- Body of the larger joints of a 5 kg robot arm; 9,000 a year. Datum: the joint axis z crosses the side port's axis x.
- Gear: 110 mm across, clamped at z -40.65 by twelve M4 on a 102 mm circle; behind it a shaft seal, 37 x 4 mm.
- Stator: 76 mm across, z -30.65 to -10.65, windings 4 mm beyond.
- End shield: 110 mm across, at z -5.65; four M3 at radius 48 mm, at 65, 165, 235 and 295°. Brake spring at radius 42 mm, 140°, standing on z -14.65.
- Output end: cover rings on a 113 mm neck, z -66.95 to -61.15.
- Port: the next link, 116 mm across, meets x 65.2 with a 112.9 mm pilot, 5.5 mm long, and ten M4 on 102 mm; a grease screw sits 3 mm behind the face. In the base joint the next joint's hub, 43 mm across, reaches in to x 52.7.
- Cap: rim slanted 22°, through z 35.2, rising toward the port.
- Wires pass from port to cap end.
- A hard stop gives 220 N m. IP54.

The housing joins two crossing cylinders and holds gear and motor on one axis. At 9,000 a year a permanent mould pays, and milling from solid would waste most of the block. It is cast in A356, then machined and painted.

The seats on the joint axis are stepped bores from two sides. From the output end come 110.02 mm for the gear and 37 mm for the seal. From the cap end come 110 mm for the shield and 76.06 mm for the stator, which leaves a glue line.

The barrel is 116 mm across, flush with the next link, so its rear wall is 3 mm. At the neck 1.5 mm remain. That is enough, because the gear's torque enters further in and the neck carries only the rings.

A pocket behind the port leads the wires to the rear. Its floor at x 41 leaves 3 mm to the stator's bore. Four ribs stiffen it, and its walls have 2° of draft. Barrel and port flow together in a broad blend.

The model, in build123d:

```python
"""Large housing."""

import functools
import math
from types import SimpleNamespace
from build123d import *

RIM_SLANT = 22
BLEND = 3  # the crotch between barrel and port
BLEND_FULLNESS = 2
RECESS = 5.5  # a port's recess, which pilots the neighbour's flange
FLANGE_T = 5.5
WASHER_T = 0.5
CENTRE_PLAY = 0.02
GLUE_GAP = 0.06
LEAD_IN = 0.4
GREASE_BACK = 3  # grease screw, behind the seam
SHIELD_THREAD = 8.5
CAST_DRAFT = 2
PORT_RIB = 3.5
PORT_RIB_ANGLES = (64, 116, 244, 296)
SLIDE_RING_PLAY = 0.2
GREASE_SPOT = 6.5
GREASE_SINK = 0.2
PRELOAD_GAP = 1  # working height of the wave washers
WHEEL_UP = 3.6
WHEEL_T = 1.5
LINING_T = 0.6
PRESSURE_T = 0.6
SHIM_T = 0.5
PIN_D = 4
PIN_L = 11
PIN_UP = 0.5
BRAKE_ANGLE = 140
SPRING_FITTED = 7
SOLENOID_AXIS = 6.3
LOW_POST = 12
MID_POST = 20
BOARD_T = 1.6
HEAD_DEEP = 13
HEAD_H = 10.5
HEAD_LAP = 3
BLOCK_T = 4
BLOCK_DEEP = 7
DISC_T = 0.6
READER_T = 3.5
MAGNET_T, MAGNET_GAP, MAGNET_SET = 5.5, 0.5, 1.1  # the ring slides this far each way, and is set to its gap by a gauge laid on the standoffs
GROMMET_LIP = 1.2
STEADY_UP = 0.5
STEADY_FLOAT = 0.8
PITCH = {2: 0.4, 2.5: 0.45, 3: 0.5, 4: 0.7, 5: 0.8, 6: 1, 8: 1.25}


def joint_size(**given):
    """One size of joint, with the heights that follow from its parts."""
    j = SimpleNamespace(**given)
    j.r = j.d / 2
    j.step = j.port + j.seam
    j.flange_face = -j.seam - RECESS
    j.flange_back = j.flange_face + FLANGE_T
    j.mouth = j.flange_back + WASHER_T + 0.7 * j.m + 0.4
    j.slide_end = j.mouth + j.slide_lap
    j.neck_end = j.slide_end + WASHER_T + 0.7 * j.m  # the slide ring goes back until it bares the screw heads
    j.slide_r = (j.neck + SLIDE_RING_PLAY + j.d) / 4
    j.ring_face = j.flange_face + 5
    j.seat = j.ring_face + j.gear_l
    j.hub_floor = j.ring_face - j.bearing_w - PRELOAD_GAP
    j.hub_end = j.hub_floor - j.m
    j.motor_floor = j.seat + j.seal_w + 1
    j.stack_z = j.motor_floor + 1 + j.winding
    j.shield_z = j.stack_z + j.stack + j.winding + 1
    j.deck = j.shield_z + j.bearing_w + 1.5
    j.wheel_z = j.deck + WHEEL_UP
    j.lining_z = j.wheel_z - LINING_T
    j.hub_bore = j.shaft - 0.2  # the rear bearing passes freely over the brake hub's seat
    j.pressure_z = j.wheel_z + WHEEL_T + LINING_T
    j.shim_z = j.pressure_z + PRESSURE_T + PRELOAD_GAP
    j.clip_z = j.shim_z + SHIM_T - 0.1
    j.hub_top = j.clip_z + j.clip_t + 2.5
    j.spring_z = j.deck + PIN_UP - PIN_L - SPRING_FITTED
    j.board_z = j.deck + LOW_POST
    j.board_top = j.board_z + BOARD_T
    j.board_r = j.room / 2 - 0.5
    j.head_z = j.board_top + BLOCK_T
    j.head_r = j.disc_d / 2 - HEAD_LAP + HEAD_DEEP - BLOCK_DEEP / 2
    j.disc_z = j.head_z + (HEAD_H - DISC_T) / 2
    j.tail_r = (j.shaft - 1) / 2
    j.cover_z = j.board_top + MID_POST
    j.magnet_top = j.cover_z - READER_T - MAGNET_GAP
    j.magnet_stop = j.magnet_top - MAGNET_T - MAGNET_SET
    j.steady_z = j.cover_z + STEADY_UP
    j.tube_top = j.steady_z + j.steady_w
    j.roof_z = j.tube_top + STEADY_FLOAT + GROMMET_LIP
    j.tab_x = j.pin_r - SOLENOID_AXIS
    j.flat = min(j.step + j.hub_end - 2, j.board_r - 1)  # clears the hub of the next joint
    return j


LARGE = joint_size(
    name="Large", d=116, port=65.2, seam=70.65, rim=35.2, neck=113, room=110, m=4, bolts=10, pcd=102, keyhole=8.6, twist=10, port_thread=9.2, slide_lap=2.5,
    cap=((57.7, 63.5, -57.3, 34), (57.3, 68.6, -56.6, 53.6), (46, 68.2, -40, 56)),
    post_r=49, posts={45: 20, 205: 8, 315: 20},
    gear_d=110, gear_t=22, gear_l=30.5, gear_pcd=102, gear_bolts=12, gear_screw=30, ring_d=85, ring_pcd=77, ring_bolts=16, spline_d=63.5, cam_t=11,
    bearing="6805", shaft=25, bearing_d=37, bearing_w=7, inner_ring=28.8, shaft_bore=20, cam_bore=28, seal=30, seal_d=37, seal_w=4,
    stator=76, stack=20, winding=4, stator_bore=55, rotor_bore=42, stator_rim=2, hub=43, tube=18, tube_bore=13,
    steady="6702", steady_bore=15, steady_d=21, steady_w=4, steady_ring=16.8, cap_ribs=(14, 125, 235, 346),
    pocket_r=45, pocket_floor=41, pocket_low=-27, shield_r=48, shield_screws=(65, 165, 235, 295), shield_screw=16,
    brake_newtons=125, pin_r=42, arm_root=7.5, arm_fillet=12, wheel_bore=30, shim_d=42, clip_groove=28.6, clip_t=1.5, clip_b=3.5, clip_lug=5, clip_gap=4.2, disc_d=60, magnet_d=30,
    plug_r=46, plugs=dict(J1=64, J2=80, J3=-19, J4=-33, J5=24, J6=159, J7=266, J8=286, J9=96), rated_amps=10.5, motor_wire="AWG18",
    rated=67, peak=150, motor_nm=1.6, grams=dict(flexspline=500, ring=670, cam=110, stator=345, rotor=150, bearing=21, steady=3.4))


def polar(r, angle, z=0.0):
    return (r * math.cos(math.radians(angle)), r * math.sin(math.radians(angle)), z)


def circle_of(pcd, count, z=0.0, start=None):
    """Points on a bolt circle; the first lies half a pitch from x."""
    return [polar(pcd / 2, (180 / count if start is None else start) + 360 * k / count, z) for k in range(count)]


def turn(angle):
    return Rot(0, 0, angle)


def up(z):
    return Pos(0, 0, z)


FLIP = Rot(180, 0, 0)
SIDEWAYS = Location(Plane((0, 0, 0), x_dir=(0, 0, 1), z_dir=(1, 0, 0)))  # z along x, x along z
UNDER = (Align.CENTER, Align.CENTER, Align.MAX)


def radial(r, angle, z):
    """A place on a round wall, with z pointing outward."""
    return turn(angle) * Pos(r, 0, z) * SIDEWAYS


def chamfered(points):
    """The corners of an outline; a third number on a corner is its chamfer."""
    out = []
    for before, p, after in zip(points[-1:] + points[:-1], points, points[1:] + points[:1]):
        if len(p) == 2:
            out.append(p)
        else:
            out += [tuple(p[i] + (q[i] - p[i]) * p[2] / math.dist(p[:2], q[:2]) for i in (0, 1)) for q in (before, after)]
    return out


def outline(points, plane=Plane.XZ):
    corners = chamfered(list(points))
    if sum(a[0] * b[1] - a[1] * b[0] for a, b in zip(corners, corners[1:] + corners[:1])) < 0:
        corners.reverse()
    return Face(Wire.make_polygon([plane.from_local_coords(p) for p in corners]))


def ring_section(bore, d, z0, z1):
    return [(bore / 2, z0), (d / 2, z0), (d / 2, z1), (bore / 2, z1)]


def drill(places, d, depth, pointed=False):
    """Holes in the part being built, down each place's z."""
    with Locations(*places):
        Cylinder(d / 2, depth, align=UNDER, mode=Mode.SUBTRACT)
        if pointed:
            with Locations(up(-depth)):
                Cone(0, d / 2, 0.3 * d, align=UNDER, mode=Mode.SUBTRACT)


def from_below(points):
    return [Pos(*p) * FLIP for p in points]


def lead_in(mouth, d):
    """Chamfers the mouth of a bore that runs down its z."""
    with Locations(mouth):
        Cone(d / 2 - 1, d / 2 + LEAD_IN, 1 + LEAD_IN, align=UNDER, mode=Mode.SUBTRACT)


def thread_depth(j):
    return 6 + 1.5 * PITCH[j.m]


def cut_port(j, face, depth=None):
    """The face that takes a joint's flange: recess, screw circle and grease hole."""
    drill([face], j.neck, RECESS)
    drill([face * Pos(*p) for p in circle_of(j.pcd, j.bolts, -RECESS)], j.m, depth or thread_depth(j))
    drill([face * radial(j.r + 1, 0, -GREASE_BACK)], 3.2, 3)
    drill([face * radial(j.r + 1, 0, -GREASE_BACK)], GREASE_SPOT, 1 + GREASE_SINK)


def rim_plane(j, lift=0.0):
    return Plane(up(j.rim + lift) * Rot(0, -RIM_SLANT, 0))


@functools.cache
def tee(r):
    """Where barrel and port of one radius flow together: fans that are tight in the crotch and broad at the sides."""
    reach, top, arc = r + BLEND, r + 1, math.sqrt(0.5)
    faces = [Face.extrude(Edge.make_three_point_arc((0, r, -reach), (-r, 0, -reach), (0, -r, -reach)), (0, 0, reach + top))]
    for side in (r, -r):
        edges = [Edge.make_line((0, side, -reach), (0, side, top))]
        for end in (-reach, top):
            rows = [[(h, y, end), (h, y, math.copysign(h, end)), (reach, y, math.copysign(h, end))] for h, y in ((r, 0), (r, side), (0, side))]
            faces.append(Face.make_bezier_surface(rows, [[w, w * BLEND_FULLNESS, w] for w in (1, arc, 1)]))
            edges.append(Edge.make_bezier(*rows[-1], weights=[1, BLEND_FULLNESS, 1]))
        faces.append(Face(Wire(edges)))
    for centre, across in (((0, 0, -reach), (r, 0, 0)), ((0, 0, top), (r, 0, 0)), ((reach, 0, 0), (0, 0, r))):
        c, u, v = Vector(centre), Vector(across), Vector(0, r, 0)
        faces.append(Face(Wire([Edge.make_three_point_arc(c + v, c + u * way, c - v) for way in (1, -1)])))
    return Solid(Shell(faces)).fix()


def housing_skin(j, stock=0.0):
    """The outside of a housing as one solid, with stock on its three ends."""
    reach = j.r + BLEND
    with BuildPart() as skin:
        add(tee(j.r))
        extrude(skin.faces().filter_by(Plane.XY).sort_by(Axis.Z)[-1], 10, dir=(0, 0, 1))
        extrude(skin.faces().filter_by(Plane.XY).sort_by(Axis.Z)[0], stock - j.mouth - reach, dir=(0, 0, -1))
        extrude(skin.faces().filter_by(Plane.YZ).sort_by(Axis.X)[-1], j.port + stock - reach, dir=(1, 0, 0))
        split(bisect_by=rim_plane(j, stock), keep=Keep.BOTTOM)
    return skin.part


def port_pocket(j, stock=0.0):
    """The ribbed room behind the port, through which the wires rise to the board."""
    floor, depth = Plane.YZ.offset(j.pocket_floor), j.port - RECESS - j.pocket_floor
    lean = math.tan(math.radians(CAST_DRAFT))
    with BuildPart() as pocket:
        for x in (0, depth + stock):
            with BuildSketch(floor.offset(x)) as level:
                Circle(j.pocket_r + (x - depth) * lean)
                with Locations((0, j.pocket_low - (x - depth) * lean)):
                    Rectangle(j.d, j.d, align=(Align.CENTER, Align.MAX), mode=Mode.SUBTRACT)
                fillet(level.vertices().group_by(Axis.Y)[0], 4)
        loft(ruled=True)
        for angle in PORT_RIB_ANGLES:
            with BuildSketch(floor):
                with Locations(turn(90 + angle) * Pos(j.hub / 2 + 3, 0)):
                    Rectangle(j.r, PORT_RIB + 2 * depth * lean, align=(Align.MIN, Align.CENTER))
            extrude(amount=depth + stock, taper=CAST_DRAFT, mode=Mode.SUBTRACT)
    return pocket.part


def housing_bores(j):
    """Diameter and floor of each bore: those from the output end, then those from the cap end."""
    return ([(j.gear_d + CENTRE_PLAY, j.seat), (j.seal_d, j.motor_floor - 1), (j.seal + 2, j.motor_floor)],
            [(j.room, j.shield_z), (j.stator + GLUE_GAP, j.stack_z), (j.stator - j.stator_rim, j.motor_floor)])


LARGE.free = SimpleNamespace(winding=35, motor=46, brake=16, head=16, reader=35, tube=137, J1=62, J9=62, J2=62, J3=36, J4=55)  # free lengths of the wires
j = LARGE

front, rear = housing_bores(j)
with BuildPart() as housing:
    add(housing_skin(j))
    add(port_pocket(j, 1), mode=Mode.SUBTRACT)
    revolve(outline(ring_section(j.neck, j.d + 2, j.mouth, j.neck_end)), Axis.Z, mode=Mode.SUBTRACT)
    for d, floor in front:
        drill([up(j.mouth) * FLIP], d, floor - j.mouth)
    for d, floor in rear:
        drill([up(j.d)], d, j.d - floor)
    lead_in(up(j.shield_z), j.stator)
    lead_in(up(j.mouth) * FLIP, j.gear_d)
    lead_in(up(j.seat) * FLIP, j.seal_d)
    cut_port(j, Pos(j.port, 0, 0) * SIDEWAYS, j.port_thread)
    drill(from_below(circle_of(j.gear_pcd, j.gear_bolts, j.seat)), j.m, j.gear_screw - j.gear_t + 1)
    drill([polar(j.shield_r, a, j.shield_z) for a in j.shield_screws], 3, SHIELD_THREAD)
    drill([polar(j.pin_r, BRAKE_ANGLE, j.shield_z)], PIN_D + 0.3, j.shield_z - j.spring_z)

result = housing.part
```
